Under the deck of a hand press runs one member that ties the post at the front to the column at the rear. Pressing tries to bend it open.

Measure from its front end. It fits between two cross rails whose facing sides are 260 mm apart, and is welded to both and to the 2.5 mm deck above. The rails are 20 mm high and it may not be higher. The post's centre is at 23 mm; the column stands from 192 to 250 mm.

The post pushes down with 2,450 N at worst and the column pulls up with the same. No lasting bend is allowed, even if the deck is ignored. There is 78 mm of width, between two rows of nuts under the deck. We need 2,000 a year.

The bending moment is largest at the column's front edge: 2,450 N × (192 − 23) mm = 414 Nm. Height is fixed at 20 mm, so strength has to come from width and wall.

A 30 × 20 × 2.5 mm tube would reach about 340 MPa, right at the yield of S355. A 50 × 20 × 3 mm tube has a section modulus of about 2,200 mm³ and sees 190 MPa, so I take that in S355, without counting on the deck.

It is stock tube sawn square to 260 mm, with nothing to machine but one 4 mm hole through both broad faces at mid-length. The rails close both ends, and the hole lets the air out during welding. It sits where the moment is well below its peak. The tube is coated with the finished frame.

The model, in OpenSCAD:

```openscad
// Spine.

$fn = 96;

TUBE_W = 30;
TUBE_H = 20;
RAIL_Y = [40, 330];
// spine between post and column
SPINE_W = 50;
SPINE_WALL = 3;
SPINE_R = 4;
VENT_D = 4;
SPINE_L = RAIL_Y[1] - RAIL_Y[0] - TUBE_W;

eps = 0.01;

module rounded_rect(w, h, r) {
    offset(r = r)
        square([w - 2 * r, h - 2 * r], center = true);
}

// Rectangular tube along y, centred on the origin.
module tube(w, h, wall, r, length) {
    rotate([90, 0, 0])
        linear_extrude(height = length, center = true)
            difference() {
                rounded_rect(w, h, r);
                rounded_rect(w - 2 * wall, h - 2 * wall, r - wall);
            }
}

module spine() {
    difference() {
        tube(SPINE_W, TUBE_H, SPINE_WALL, SPINE_R, SPINE_L);
        cylinder(d = VENT_D, h = TUBE_H + 2 * eps, center = true);
    }
}

spine();
```
